Front door of a spectrophotometer's sample compartment. With the lid slid back, the user pulls it off forward by its top edge. x is measured from the door's centreline, y rearward from the surround's foremost point, z from the bench.

- The surround's notch is 268.7 mm wide at y = 22 and slightly wider in front; its lower edge is at z = 65.7, with R13 corners.
- The surround's face is bowed to a radius of 1,309 mm, foremost at z = 169.5. The door follows it.
- Steel flanges at y = 22, from z = 42 to 319, hold the door through four magnets, 6 mm across and 3 mm thick, at x = ±123, z = 100 and 300.
- The closed lid's front stands at y = 22.3, from z = 331 to 345, and is to be hidden.
- Wanted pull: 15 N. The magnets are estimated at 24 N together, to be tested.
- Wiped with 70% ethanol, indoors at 15 to 35 C.
- 1,000 a year for eight years.

A hollow shell, open at the back, does the whole job: it fills the notch, carries four magnets and gives the fingers an edge.

It is injection-moulded in black PC-ABS, 3 mm thick. The sides draw in 1° toward the front, so the 0.3 mm gap at the back opens as soon as the door moves. The face follows the surround's bow and stands 3 mm proud of it.

The top reaches z = 345 and hides the lid's front. Once the lid is back, about 11 mm of the hollow lies open above the deck line, and fingertips can hook in behind the face.

Each magnet sits flush in a 6.1 mm pocket, 3 mm deep, in a 9 mm boss. Below the pocket the boss is cored to 5.4 mm: this leaves a ledge for the magnet and avoids a thick lump that would sink the visible face. Each magnet pulls 24/4 = 6 N on about 57 mm² of bonded wall, 0.1 MPa.

The estimated 24 N would be felt only in a straight pull. Pulled by its top edge, the door tips about its lower edge at z = 66, which bears on the flanges: 2 × 6 × (234 + 34)/279 = 11.5 N. This misses the 15 N wanted by 3.5 N on the light side, so weaker magnets would not do. The lower two magnets and their bosses must move up from z = 100 to 181, where the flanges still back them: 2 × 6 × (234 + 115)/279 = 15.0 N. As the 24 N is an estimate, the test must measure the pull at the top edge against the 15 N before the mould is cut.

The model, in build123d:

```python
"""Door."""

from build123d import *

CUT = Mode.SUBTRACT
UP = (Align.CENTER, Align.CENTER, Align.MIN)
HALF = 210
HEIGHT = 345
SKIRT = 8
WALL = 3
DRAFT = 1
BLEND_R = 0.8
MODULE_TOP = 331
BOW = 10  # the front bulges by this much
LID_HALF = 134
DOOR_SILL, DOOR_PROUD = 66, 3
LINER_FRONT = 22
FRONT_FIX_Z = (100, 300)
MAGNET_X = 123
MAGNETS = [(s * MAGNET_X, z) for s in (-1, 1) for z in FRONT_FIX_Z]


def at(points, z=0, plane=Plane.XY, flip=False):
    """Places on a plane, looking along its normal or against it."""
    return [plane.location * Location((x, y, z), (180 * flip, 0, 0)) for x, y in points]


def disc(d, z0, z1, points=((0, 0),), mode=Mode.ADD):
    with Locations(*at(points, z0)):
        Cylinder(d / 2, z1 - z0, align=UP, mode=mode)


def outline(*corners):
    """A face from corners (x, y) or (x, y, radius)."""
    with BuildSketch(mode=Mode.PRIVATE) as sketch:
        Polygon(*[c[:2] for c in corners], align=None)
        for x, y, r in (c for c in corners if c[2:] and c[2]):
            fillet(sketch.vertices().sort_by_distance((x, y, 0))[0], r)
    return sketch.face()


def prism(face, z0, z1, taper=0, mode=Mode.ADD):
    """The face, drawn from z0 to z1 and narrowing by the taper."""
    face = face if (face.normal_at().Z > 0) == (z1 > z0) else -face
    return extrude(Pos(0, 0, z0) * face, abs(z1 - z0), taper=taper, mode=mode)


def blended(room, r=BLEND_R):
    """A moulding's hollow, with its inside corners rounded."""
    return room.fillet(r, max((f for f in room.faces() if f.normal_at().Z > 0.5), key=lambda f: f.area).edges())


def bosses(points, root, tip, d=6.5, pilot=2.3):
    """Drafted screw bosses that hang from a wall."""
    high = root - tip
    with Locations(*at(points, tip)):
        Cone(d / 2, d / 2 + high / 80, high, align=UP)
        Cone(pilot / 2, pilot / 2 - high / 100, high, align=UP, mode=CUT)


def bowed(face, back, inset):
    """A drafted outline closed by the bowed front: x across, y up, z forward."""
    middle, half = (SKIRT + MODULE_TOP) / 2, (MODULE_TOP - SKIRT) / 2
    radius = (half ** 2 + BOW ** 2) / (2 * BOW)
    with BuildPart(mode=Mode.PRIVATE) as body:
        prism(face, -back, 5, DRAFT)
        with Locations((0, middle, -radius)):
            Cylinder(radius - inset, 4 * HALF, rotation=(0, 90, 0), mode=Mode.INTERSECT)
    return body.part


def door_body(inset=0):
    x, low, top = LID_HALF - inset, DOOR_SILL + inset, HEIGHT - inset
    return bowed(outline((-x, low, 13 - inset), (x, low, 13 - inset), (x, top, 8 - inset), (-x, top, 8 - inset)), LINER_FRONT, inset - DOOR_PROUD)


with BuildPart() as seats:  # for the magnets
    bosses(MAGNETS, 3, -LINER_FRONT, 9, 5.4)
    add(door_body(WALL / 2), mode=Mode.INTERSECT)
with BuildPart() as door:
    add(door_body())
    fillet(door.faces().filter_by(GeomType.CYLINDER).sort_by(SortBy.AREA)[-1].edges(), 4)
    add(blended(door_body(WALL)), mode=CUT)
    add(seats.part)
    disc(6.1, -LINER_FRONT, 3 - LINER_FRONT, MAGNETS, CUT)

result = door.part
```
